Inside each rubber roller of a mecanum wheel is a rigid core that turns on two small ball bearings. We need 18,000 cores a year.

The bearings are 5 × 9 × 3 mm, each with a flange 10.2 mm across and 0.6 mm thick. From the roller's middle, the inner faces of the flanges lie at ±23.25 mm. The bearings must stay in the core when the roller is handled. A fixed 5 mm axle runs through.

The rubber is moulded onto the core. Its outside is 19 mm across in the middle and 13 mm at the ends, and it needs at least 1 mm of thickness everywhere.

The floor presses with up to 66 N, as far as 22.5 mm from the middle, and pushes with 34 N along the axis. Neither may shift the rubber or a bearing. Use is indoors and dry.

With 9 mm bearings inside and 13 mm of rubber outside, the ends leave room for an 11 mm core with a 1 mm wall. Its collar needs 13 mm, so the core is turned from thicker drawn 6061-T6 tube, such as 14 × 3 mm, whose 8 mm bore leaves little metal to be bored out.

The bore is 8.99 mm from end to end, a press fit for both bearings. One reamer pass makes both seats, so they line up. A 0.3 mm chamfer at each end leads the bearings in. The core is 46.5 mm long, so each flange stops on an end face and passes the 34 N of thrust there, not through the press fit.

A collar 13 mm across and 12 mm long stands in the middle, where the rubber is thickest. It keys the rubber lengthwise and still leaves 3 mm over it.

The part in OpenSCAD (millimetres):

```openscad
// Roller core. The bearings' flanges stop on its ends and take the roller's thrust; the tread is bonded to it and keyed on its collar.

$fn = 96;

EDGE = 0.4;  // the collar's broken edges
ROLLER_L = 46.5;
SMALL_OD = 9;

CORE_D = 11;
CORE_BORE = SMALL_OD - 0.01;  // N7, with a lead-in at each end
SMALL_EDGE = 0.3;

COLLAR_D = 13;  // keys the tread to the core
COLLAR_L = 12;

// (radius, z) points, from the bore's lead-in out to the collar
CORE_HALF = [
    [CORE_BORE / 2, ROLLER_L / 2 - SMALL_EDGE],
    [CORE_BORE / 2 + SMALL_EDGE, ROLLER_L / 2],
    [CORE_D / 2, ROLLER_L / 2],
    [CORE_D / 2, COLLAR_L / 2],
    [COLLAR_D / 2 - EDGE, COLLAR_L / 2],
    [COLLAR_D / 2, COLLAR_L / 2 - EDGE],
];

module core() {
    rotate_extrude()
        polygon(concat(
            CORE_HALF,
            [for (i = [len(CORE_HALF) - 1 : -1 : 0]) [CORE_HALF[i][0], -CORE_HALF[i][1]]]
        ));
}

core();
```
